A satellite of up to 190 kg hangs from M8 eyes at its four top corners, and this block passes the pull of one eye into the frame. Below it, under a 2 mm skin, are two M5 threads, 15 deep and 73.5 mm apart, one in each of two bars that meet at a right angle. From each thread's centre a wall stands 10 mm away, parallel to that thread's bar, and the raised deck's edge runs 22.6 mm inboard of the line between the threads. Two eyes may have to carry everything, which makes 930 N straight up on one block; four are needed a year.

The eye belongs midway between the two threads, so that both screws share its pull: 465 N each, or 33 MPa in an M5.

A straight bar with round ends does this. It is milled from 6061 in two set-ups, 18 mm wide and 28 mm high. The 9 mm end radius keeps 1 mm off the walls, and the side stays 13.6 mm clear of the deck's edge. The M8 thread is 16 mm deep, two diameters, because it is cut in aluminium.

The M5 heads sit in 10 mm counterbores on 11 mm of metal. A 25 mm screw then reaches 12 mm into the frame bar.

As a beam the block sees 930 × 73.5/4 = 17.1 N m. With the M8 hole taken off its full height, that is 17,100/(10 × 28²/6) = 13 MPa, so height is no concern.

The model, in OpenSCAD:

```openscad
// Lifting block. Ties a corner of the frame, and takes an M8 lifting eye.

$fn = 96;
eps = 0.5;

LIFT_SPAN = 52;  // a lifting block's screws, from the corner along each bar
LIFT_BLOCK_W = 18;
LIFT_BLOCK_H = 28;
M5_CLEAR = 5.5;

M8 = 8;
M8_PITCH = 1.25;
M8_PILOT = 6.8;
M8_DEPTH = 16;

LIFT_PITCH = LIFT_SPAN * sqrt(2);
LIFT_SEAT = 11;
LIFT_COUNTERBORE = 10;

// A blind tapped hole, down from the origin; it ends in the drill's point.
module tapped(d, depth, pilot_d, pilot_depth) {
    rotate_extrude()
        polygon([
            [0, eps],
            [d / 2, eps],
            [d / 2, -depth],
            [pilot_d / 2, -depth],
            [pilot_d / 2, -pilot_depth],
            [0, -pilot_depth - 0.3 * pilot_d]
        ]);
}

difference() {
    linear_extrude(LIFT_BLOCK_H)
        hull()
            for (s = [-1, 1])
                translate([s * LIFT_PITCH / 2, 0])
                    circle(d = LIFT_BLOCK_W);

    for (s = [-1, 1])
        translate([s * LIFT_PITCH / 2, 0, 0]) {
            translate([0, 0, LIFT_SEAT])
                cylinder(d = LIFT_COUNTERBORE, h = LIFT_BLOCK_H);
            translate([0, 0, -eps])
                cylinder(d = M5_CLEAR, h = LIFT_BLOCK_H + 2 * eps);
        }

    translate([0, 0, LIFT_BLOCK_H])
        tapped(M8, M8_DEPTH, M8_PILOT, M8_DEPTH + 1.6 * M8_PITCH);
}
```
